The front door of a bench instrument hangs at the right of its bottle bay. This part closes the bay on that side and passes the door's load into the chassis.

Millimetres; x right, y back, z up from the bench.

- Two hinge leaves, 36 high, lie against it with their backs at y 23. M4 screws at x 328, z 35, 55, 215 and 235. Hinge pins at x 358.
- A side wall, reaching x 345, shares those four screws from behind.
- Bulkhead: front face y 150, M4 at x 306, z 50, 135 and 240.
- Base pan: top z 9.5, M4 from below at x 328, y 65 and 125.
- A tray of bottles slides out forward; its right edge is x 315.4.
- With the door open and a hand on it, the upper hinge pulls forward with 34 N; the door's weight and the hand add 25 N downward.
- Buffer may splash it. 400 are needed a year.

The wall needs faces in three directions, and a folded sheet gives them all: DC01 steel, 1.5 mm, laser-cut, bent and zinc-plated against splashes.

The web stands with its bay side at x 316, 0.6 mm clear of the tray. Its front edge turns outward to x 344 as the hinge flange; its rear edge turns inward to x 299 to lie on the bulkhead. The opposed flanges stiffen the web. A foot 80 mm long turns outward onto the pan, over both floor screws. Elsewhere the sheet ends 5 mm above the pan.

The hinge pull acts 40 mm from the web. If this flange carried it alone over one leaf's height, the stress would be 6 × 34 × 40 / (36 × 1.5²) ≈ 100 MPa, below the 140 MPa at which soft sheet may yield. The side wall behind it takes a share.

Holes of 4.5 mm at hinges and bulkhead let the door be set before tightening. The foot has pressed-in nuts, since its screws come from below.

The part in CadQuery (millimetres):

```python
"""Bay wall. The right wall of the bottle bay; the door hangs on its front flange."""

import cadquery as cq

FOOT_H = 8
SEAM_Y, SEAM_GAP = 20, 0.5
HINGE_Z = (45, 225)
LEAF_T = 2.5
HINGE_FRAME_X = 328
HINGE_PITCH = 20
SHEET = 1.5
FLOOR_Z = FOOT_H + SHEET
BULKHEAD_Y = 150
FLANGE = 20
BAY_X, BAY_Z, SIDE_X = 316, 256, 345
CLINCH = {3: (4.2, 6.3, 1.5), 4: (5.4, 7.9, 2)}  # hole, body, height
CLEAR = {2: 2.4, 2.5: 2.9, 3: 3.4, 4: 4.5}


def level(z):
    return cq.Plane.XY(origin=(0, 0, z))


def front(y):
    """An upright plane that faces the user: sketches in x and z."""
    return cq.Plane.XZ(origin=(0, y, 0))


def pins(plane, points, d, height):
    """Round cutters that rise from points on a plane; a negative height sinks them."""
    return cq.Workplane(plane).pushPoints(points).circle(d / 2).extrude(height)


def folded(plane, line, width, t=SHEET):
    """Sheet of thickness t to the left of a line, bent at an inner radius of t, drawn out along the plane's normal."""
    points = [cq.Vector(*p) for p in line]
    runs = [(b - a).normalized() for a, b in zip(points, points[1:])]
    lefts = [cq.Vector(-run.y, run.x) for run in runs]
    others = [p + (a + b) * (t / (1 + a.dot(b))) for p, a, b in zip(points, [lefts[0], *lefts], [*lefts, lefts[-1]])]
    sheet = cq.Workplane(plane).polyline([(p.x, p.y) for p in points + others[::-1]]).close().extrude(width)
    for k, (a, b) in enumerate(zip(runs, runs[1:]), 1):
        outer, inner = (points[k], others[k]) if a.cross(b).z > 0 else (others[k], points[k])
        for corner, radius in ((inner, t), (outer, 2 * t)):
            middle = plane.toWorldCoords((corner.x, corner.y, width / 2))
            sheet = sheet.edges(cq.selectors.NearestToPointSelector(middle.toTuple())).fillet(radius)
    return sheet


BAY_FOOT_SCREWS = [(BAY_X + 12, y) for y in (65, 125)]
BAY_SCREWS = [(BAY_X - 10, z) for z in (50, 135, 240)]
HINGE_ROWS = [z + k * HINGE_PITCH / 2 for z in HINGE_Z for k in (-1, 1)]
HINGE_FLANGE_Y = SEAM_Y + SEAM_GAP + LEAF_T
HINGE_SCREWS = [(HINGE_FRAME_X, z) for z in HINGE_ROWS]

x = BAY_X + SHEET
wall = folded(
    level(FLOOR_Z + 5),
    [(SIDE_X - 1, HINGE_FLANGE_Y + SHEET), (x, HINGE_FLANGE_Y + SHEET), (x, BULKHEAD_Y), (BAY_X - FLANGE + 3, BULKHEAD_Y)],
    BAY_Z - FLOOR_Z - 5,
)
foot = folded(front(135), [(BAY_X, FLOOR_Z + 15), (BAY_X, FLOOR_Z), (BAY_X + FLANGE, FLOOR_Z)], 80)

result = (
    wall.union(foot)
    .cut(pins(front(BULKHEAD_Y - SHEET), BAY_SCREWS, CLEAR[4], -(LEAF_T + SHEET)))
    .cut(pins(front(SEAM_Y + SEAM_GAP), HINGE_SCREWS, CLEAR[4], -(LEAF_T + SHEET)))
    .cut(pins(level(FOOT_H), BAY_FOOT_SCREWS, CLINCH[4][0], 4))
)
```
